We need the see-through cover of a small dice game on a toy robot's chest. It keeps a 5 mm die in (6.7 mm across its rounded edges) and must help it tumble.

The game's axis is y, with the front at −y. The cover enters from the front into a 33.2 mm round well. Six ledges, 1 mm wide and one every 60 degrees from the top, lie at y −12.4 and the floor at −8.3. Four windows, 3.9 wide, pierce the floor at 30, 150, 210 and 330 degrees from the top. They start 14.7 from the axis and run out under the well's wall to radius 17.1, and the wall's underside there is at y −8.8. Other parts slide behind y −7.

A dish, 29.6 across, turns inside with its rim at y −13. A 4.2 to 4.3 mm stem turns on the axis, with a shoulder at −23.5 in front and a 5 mm post end at −19.4 behind. All three may float 0.4 forward. A twirling bar sweeps in front of −24.5. Thumbs push with 50 N. 100,000 a year.

It must be clear and take a thumb and knocks, so I mould it in polycarbonate in a polished tool. The skirt is 33 mm across with a 1.2 wall and stands on the ledges. The low crown leaves 7.2 mm over the dish's rim, and 6.8 when the dish floats forward, against the die's 6.7.

Four hooks, 3.6 wide, reach through the windows. Their 0.5 barbs sit 0.2 past the wall's underside, so they still latch when both mouldings vary, and their tips end at y −7.3, clear of the sliding parts. Each hook bends about 0.4 on the way in, which is a lot for its length and needs a trial.

A collar stiffens the middle. Its 4.8 bore clears the stem by at least 0.25 a side, so the two stay apart in a straight twirl. A plain round wall would let the die slide along it, so three ribs, about 0.7 high, trip it. They end 1 mm over the dish's rim, 0.6 when the dish floats forward.

The part in build123d (millimetres):

```python
"""Dome."""

from functools import cache
from math import radians, tan
from build123d import *

WALL = 1.3
DRAFT = 1
PIN_DRAFT = 0.6  # hooks and deflectors
RIM_R = 0.4
LEAD_IN = 0.3
FLOOR_BACK = -7  # back of the well's floor; other parts slide behind it
FLOOR_FRONT = FLOOR_BACK - WALL
DRUM_Z = 48
DOME_D, DOME_SHOULDER, DOME_CROWN, DOME_R = 33, -21.4, -22.3, 2.4
DOME_WALL, CROWN_WALL, DOME_SEAT = 1.2, 1.4, -12.4
HOOK_ANGLES, HOOK_W, HOOK_SET_BACK = (30, 150, 210, 330), 3.6, 0.1  # the dome's snap hooks, from the top
CATCH_Y, CATCH_PLAY, BARB_H, HOOK_TIP = FLOOR_FRONT - 0.5, 0.2, 0.5, FLOOR_BACK - 0.3  # a hook bends 0.4 on its way in
DEFLECTORS, DEFLECTOR_W, DEFLECTOR_CREST, DEFLECTOR_H = 3, 1.8, 0.3, 0.8  # clear ribs in the dome that tumble the die
COLLAR_D, COLLAR_BORE, COLLAR_FRONT, COLLAR_BACK = 7, 4.8, -22.9, -20.4
DISH_RIM = -13
END_PLAY = 0.4
ROTOR_GAP = 0.6


def front(y):
    """Sketch plane seen from the front: u is x, v is z, and its normal points forward."""
    return Plane.XZ.offset(-y)


def lean(depth, angle=DRAFT):
    return depth * tan(radians(angle))


def both_sides(half):
    """A whole outline from its right half."""
    return half + [(-u, *rest) for u, *rest in reversed(half)]


def outline(points, radius=0):
    """A polygon of (u, v) or (u, v, corner radius)."""
    area = sum(a[0] * b[1] - a[1] * b[0] for a, b in zip(points, points[1:] + points[:1]))
    points = points if area > 0 else points[::-1]
    with BuildSketch() as sketch:
        Polygon(*[p[:2] for p in points], align=None)
        for u, v, *own in points:
            if r := (own[0] if own else radius):
                fillet(sketch.vertices().sort_by_distance((u, v, 0))[0], r)
    return sketch.sketch


def drafted(sketch, plane, depth, angle=DRAFT, end_radius=0):
    """The sketch drawn out from the plane (backward if depth is negative), narrowing by the draft."""
    with BuildPart() as prism:
        extrude(sketch, amount=abs(depth), dir=(0, 0, 1))
        if angle:
            draft([f for f in prism.faces() if abs(f.normal_at().Z) < 0.5], Plane.XY, angle)
        if end_radius:
            fillet(prism.faces().sort_by(Axis.Z)[-1].edges(), end_radius)
    return plane * (prism.part if depth > 0 else prism.part.mirror(Plane.XY))


def straight(sketch, plane, depth):
    return drafted(sketch, plane, depth, 0)


def turned(profile, plane):
    """A body of revolution about the plane's normal, from (radius, height) points."""
    with BuildPart() as body:
        revolve(Plane.XZ * outline(profile), Axis.Z)
    return plane * body.part


def hole(d, plane, depth, angle=0, lead_in=LEAD_IN):
    """A cored hole with its lead-in, from the plane inward; a drafted one has its size at half depth."""
    r, taper = d / 2, lean(depth / 2, angle)
    return turned([(0, 0.1), (r + taper + lead_in + 0.1, 0.1), (r + taper, -lead_in), (r - taper, -depth), (0, -depth)], plane)


def round_drum(piece, angles, z=DRUM_Z):
    return [piece.rotate(Axis((0, 0, z), (0, 1, 0)), angle) for angle in angles]


def drum_plane(z=DRUM_Z):
    """For bodies turned about the spinner's axis: their height is y."""
    return Plane((0, 0, z), x_dir=(1, 0, 0), z_dir=(0, 1, 0))


def dome_section(inset=0, crown_inset=0):
    """Half the section of the dome's outside, or of its room."""
    r = DOME_D / 2 - inset
    top = r - lean(DOME_SEAT - DOME_SHOULDER)
    with BuildSketch() as section:
        with BuildLine():
            Polyline((0, DOME_CROWN + crown_inset), (0, DOME_SEAT), (r, DOME_SEAT), (top, DOME_SHOULDER + inset))
            TangentArc((0, DOME_CROWN + crown_inset), (top, DOME_SHOULDER + inset), tangent=(1, 0))
        make_face()
        fillet(section.vertices().sort_by_distance((top, DOME_SHOULDER + inset, 0))[0], DOME_R - inset)
    return section.sketch


def hook_side(tip=HOOK_TIP):
    """A snap hook as seen from outside, down to the level tip."""
    half = HOOK_W / 2
    narrow = half - lean(tip - DOME_SEAT, 2)
    return straight(outline(both_sides([(half, DOME_SEAT), (narrow, tip)])), Plane.XY, DOME_D)


@cache
def make_dome():
    inner, outer, catch = DOME_D / 2 - DOME_WALL, DOME_D / 2 - HOOK_SET_BACK, CATCH_Y + CATCH_PLAY
    with BuildPart() as dome:
        revolve(dome_section(), Axis.Y)
        revolve(dome_section(DOME_WALL, CROWN_WALL), Axis.Y, mode=Mode.SUBTRACT)
        add(turned([(0, COLLAR_BACK), (COLLAR_D / 2, COLLAR_BACK, 0.3), (COLLAR_D / 2, COLLAR_FRONT, RIM_R), (0, COLLAR_FRONT)], drum_plane(0)))
        add(hole(COLLAR_BORE, front(COLLAR_FRONT), COLLAR_BACK - COLLAR_FRONT), mode=Mode.SUBTRACT)

        # Hooks under the skirt, each with a ramp and a flat barb
        neck = outer + lean(catch - DOME_SEAT, PIN_DRAFT)
        hook = [(inner, DOME_SEAT), (outer, DOME_SEAT), (neck, catch), (neck + BARB_H, catch), (neck + BARB_H, catch + 0.3), (outer - 0.1, HOOK_TIP), (inner + lean(HOOK_TIP - DOME_SEAT, PIN_DRAFT), HOOK_TIP)]
        add(round_drum(turned(hook, drum_plane(0)) & hook_side(), HOOK_ANGLES, 0))

        # Deflectors from the crown to just over the dish's rim
        end, roof = DISH_RIM - END_PLAY - ROTOR_GAP, DOME_SHOULDER + DOME_WALL + 0.2
        rib = both_sides([(DEFLECTOR_W / 2, inner + 0.1), (DEFLECTOR_CREST / 2, inner - DEFLECTOR_H)])
        add(round_drum(drafted(outline(rib), front(roof - 0.5), roof - 0.5 - end, PIN_DRAFT), [k * 360 / DEFLECTORS for k in range(DEFLECTORS)], 0))
    return dome.part


result = make_dome()
```
